- Swings on a hub and pushes a roller round a fixed track, while the roller slides in and out along the arm.
- Datum: the hub's axis and front face; the arm points up.
- Hub face: 32 mm across; four M4 threads on a 24 mm circle at 45°; two 4 mm dowels, 12 mm above and below the axis.
- Roller: 16 mm across, from 0.15 to 7.95 mm in front of the face; 37.5 to 43.5 mm from the axis in work, up to 46.5 mm in an overrun.
- Overrun stops: two rubber pads, 24 mm across. At 122° either way a pad's centre lies 44 mm along the arm and 26 mm to its side, and must just touch it.
- Room: 68 mm radius; a fixed plate 2 mm behind the hub face.
- Load: up to 3.8 N m and 101 N at the roller, reversing 14 million times a year.
- 300 a year.

The roller works the same few millimetres of flank all its life, at about 260 MPa with 101 N. 42CrMo4 can be milled soft, then induction hardened at the slot only, and the flanks ground to a 16.03 mm slot. The boss stays soft.

A grinding wheel needs somewhere to run out, so the slot's ends open to 16.5 mm. The true flanks between them run from 37 to 47 mm, which still carries the roller through its whole overrun.

The arm is 8 mm thick to match the roller's width, and 28 mm wide so that its edges meet the pads. That leaves 6 mm of steel beside the slot. Its tip turns at 63 mm radius. The two dowels carry the torque, 3.8 N m over 24 mm or 158 N each, and the M4 screws only clamp.

The part in OpenSCAD (millimetres):

```openscad
// Slotted arm.

$fn = 96;

CLEAR_M4 = 4.5;
EDGE = 0.3;     // broken edges, mouths of tapped and reamed holes
LEAD_IN = 0.5;  // mouths of bores, ends of shafts
ROLLER_D = 16;
TRACK_W = ROLLER_D + 0.03;
HUB_PCD = 24;
ARM_T = 8;
ARM_W = 28;
ARM_BOSS_R = 17;
ARM_BORE = 12;
SLOT_FROM = 35;
SLOT_TO = 49;
SLOT_END_D = 16.5;  // the wheel runs out in the ends; the flanks between them carry the roller to the end of the cam's run-out
ARM_SCREWS = [for (a = [45, 135, 225, 315]) HUB_PCD / 2 * [cos(a), sin(a)]];
ARM_DOWELS = [[0, HUB_PCD / 2], [0, -HUB_PCD / 2]];
eps = 0.01;

// A solid of revolution about Z from [radius, height] corners.
module turned(points) {
    rotate_extrude() polygon(points);
}

// A cutter for a hole from Z = 0 to t with chamfered mouths.
module through(d, t, top = EDGE, bottom = EDGE) {
    r = d / 2;
    low = bottom > 0 ? [[r + bottom + eps, -eps], [r, bottom]] : [[r, -eps]];
    high = top > 0 ? [[r, t - top], [r + top + eps, t + eps]] : [[r, t + eps]];
    turned(concat([[0, -eps]], low, high, [[0, t + eps]]));
}

// A disc with its top edge chamfered.
module disc(r) {
    turned([[0, 0], [r, 0], [r, ARM_T - LEAD_IN], [r - LEAD_IN, ARM_T], [0, ARM_T]]);
}

// Fills the corner between the boss and the +X flank of the arm, with radius ARM_BOSS_R.
module corner_fillet() {
    x = ARM_W / 2 + ARM_BOSS_R;
    y = sqrt(pow(2 * ARM_BOSS_R, 2) - x * x);
    difference() {
        linear_extrude(ARM_T) polygon([[0, 0], [x, y], [0, y]]);
        translate([x, y, 0]) through(2 * ARM_BOSS_R, ARM_T, LEAD_IN, 0);
    }
}

module arm_body() {
    disc(ARM_BOSS_R);
    hull()
        for (y = [0, SLOT_TO])
            translate([0, y, 0]) disc(ARM_W / 2);
    corner_fillet();
    mirror([1, 0, 0]) corner_fillet();
}

module arm_slot(width) {
    hull()
        for (y = [SLOT_FROM, SLOT_TO])
            translate([0, y, -eps]) cylinder(d = width, h = ARM_T + 2 * eps);
    // chamfer along the flanks
    hull()
        for (y = [SLOT_FROM, SLOT_TO])
            translate([0, y, ARM_T - LEAD_IN])
                cylinder(r1 = width / 2, r2 = width / 2 + LEAD_IN + eps, h = LEAD_IN + eps);
    for (y = [SLOT_FROM, SLOT_TO])
        translate([0, y, 0]) through(SLOT_END_D, ARM_T, LEAD_IN, 0);
}

difference() {
    arm_body();
    arm_slot(TRACK_W);
    through(ARM_BORE, ARM_T, LEAD_IN, 0);
    for (p = ARM_SCREWS)
        translate(p) through(CLEAR_M4, ARM_T, 0, 0);
    for (p = ARM_DOWELS)
        translate(p) through(4, ARM_T);
}
```
